Tools bolt to this last piece of a welding robot, so its front follows ISO 9409-1-63-4-M6: an 80 mm rim, a 40 mm recess, four M6 and a 6 mm dowel on a 63 mm circle. At the back is a reducer output with eight M4 threads on a 50 mm circle, a 32 mm socket 6 mm deep and, midway between two of the threads, a 4 mm dowel at 25 mm radius that stands 5 mm out. The tool face must lie 26 mm ahead of that output. A lip seal for a 60 mm shaft sits 4 to 12 mm ahead of it, in a fixed cap 95 mm across that ends flush with the seal. At the axis's zero a two-pin gauge joins this piece to a 4 mm hole in the cap's side, 6 mm ahead of the output and, seen from the tool, 75° clockwise from the 4 mm dowel. Peak loads are 178 N m of bending and 96 N m of twist. Spatter and frequent tool changes are normal. 200 a year.

Tool changes wear threads and faces, so this is steel, turned from C45 and nickel-plated against spatter and rust. The stack is short: a 60 mm track for the seal takes the first 13 mm and the 80 mm rim the other 13 mm.

The eight M4 screws must be driven from the front, so their heads sit at the bottom of holes 11 mm deep. On the 50 mm circle they lie between the recess and the tool's threads, with 6 mm of steel to each M6 hole. Under 178 N m the most loaded screw sees 4 × 178 / (8 × 0.05) = 1.8 kN, well below its preload.

A 5 mm spigot in the output's socket centres the flange. The 4 mm dowel enters a radial slot, so it sets the angle without fighting the spigot. The M6 threads are 9.5 mm deep. A 4 mm hole in the rim takes the gauge that sets the axis's zero.

CAD program (CadQuery, mm):

```python
"""Tool flange."""

import math
import cadquery as cq

FLANGE_OUT = 130
TWIST_FACE = 85
LEAD_IN = 0.5
SLIP = 0.03

# the twist reducer's output
UNIT_HIGH, UNIT_SHAFT = 19, 26
OUT_CIRCLE, OUT_COUNT = 50, 8
OUT_GRIP, OUT_CLEARANCE, OUT_HEAD_SEAT = 15, 4.5, 7.5  # M4

SOCKET_STEP = 6
SMALL_DOWEL = (4, 10)
DOWEL_TRAVEL = 2  # a dowel that only clocks its piece sits in a slot, so much longer than wide, which points at the pilot or at the first dowel
FLANGE_SEAL = (60, 75, 8)
FLANGE_RIM, FLANGE_RECESS, FLANGE_CIRCLE, FLANGE_DOWEL = 80, 40, 63, 6  # ISO 9409-1-63-4-M6
SENSOR_M, SENSOR_PITCH, SENSOR_TAP_DRILL = 6, 1, 5
SENSOR_GRIP, SENSOR_LENGTH = 9, 16
ZERO_PIN, ZERO_DEPTH = 4, 5

# z = 0 lies on the reducer's output, and z runs toward the tool
FLANGE_LONG = FLANGE_OUT - TWIST_FACE - UNIT_HIGH
spigot_r = (UNIT_SHAFT + SOCKET_STEP - SLIP) / 2
seal_r, rim_r, recess_r = FLANGE_SEAL[0] / 2, FLANGE_RIM / 2, FLANGE_RECESS / 2

# Half section (radius, z), with every outer corner chamfered
flange = (
    cq.Workplane("XZ")
    .polyline([
        (0, -5),
        (spigot_r - LEAD_IN, -5),
        (spigot_r, -5 + LEAD_IN),
        (spigot_r, 0),
        (seal_r - LEAD_IN, 0),
        (seal_r, LEAD_IN),
        (seal_r, 13),
        (rim_r - LEAD_IN, 13),
        (rim_r, 13 + LEAD_IN),
        (rim_r, FLANGE_LONG - LEAD_IN),
        (rim_r - LEAD_IN, FLANGE_LONG),
        (recess_r + LEAD_IN, FLANGE_LONG),
        (recess_r, FLANGE_LONG - LEAD_IN),
        (recess_r, FLANGE_LONG - 6),
        (0, FLANGE_LONG - 6),
    ])
    .close()
    .revolve(360, (0, 0), (0, 1))
)

# Clearance holes, with seats for the heads
flange = (
    flange.faces(">Z")
    .workplane(origin=(0, 0, FLANGE_LONG))
    .polarArray(OUT_CIRCLE / 2, 180 / OUT_COUNT, 360, OUT_COUNT)
    .cboreHole(OUT_CLEARANCE, OUT_HEAD_SEAT, FLANGE_LONG - OUT_GRIP)
)

# Tapped holes for the sensor: depth of the thread, and of the drill's full diameter
thread = SENSOR_LENGTH - SENSOR_GRIP + 2.5 * SENSOR_PITCH
drill = thread + 2 * SENSOR_PITCH
major, minor = SENSOR_M / 2, SENSOR_TAP_DRILL / 2
tapped = (
    cq.Workplane("XZ")
    .polyline([
        (0, 0.5),
        (major, 0.5),
        (major, -thread),
        (minor, -thread),
        (minor, -drill),
        (0, -drill - minor * math.tan(math.radians(20))),
    ])
    .close()
    .revolve(360, (0, 0), (0, 1))
    .translate((FLANGE_CIRCLE / 2, 0, FLANGE_LONG))
)
for angle in (45, 135, 225, 315):
    flange = flange.cut(tapped.rotate((0, 0, 0), (0, 0, 1), angle))

# The tool's dowel
flange = (
    flange.faces(">Z")
    .workplane(origin=(0, 0, FLANGE_LONG))
    .pushPoints([(FLANGE_CIRCLE / 2, 0)])
    .hole(FLANGE_DOWEL, 8)
)

# Blind slot for the dowel in the reducer's output
d, length = SMALL_DOWEL
flange = flange.cut(
    cq.Workplane("XY")
    .center(OUT_CIRCLE / 2, 0)
    .slot2D(DOWEL_TRAVEL + d + SLIP, d + SLIP)
    .extrude(length / 2 + 1)
)

# Zero hole in the rim; it ends in the drill's point
zero_hole = (
    cq.Workplane("XY")
    .polyline([
        (rim_r + 1, 0),
        (rim_r + 1, ZERO_PIN / 2),
        (rim_r - ZERO_DEPTH, ZERO_PIN / 2),
        (rim_r - ZERO_DEPTH - 0.3 * ZERO_PIN, 0),
    ])
    .close()
    .revolve(360, (0, 0), (1, 0))
    .translate((0, 0, 20))
    .rotate((0, 0, 0), (0, 0, 1), -75)
)
flange = flange.cut(zero_hole)

result = flange
```
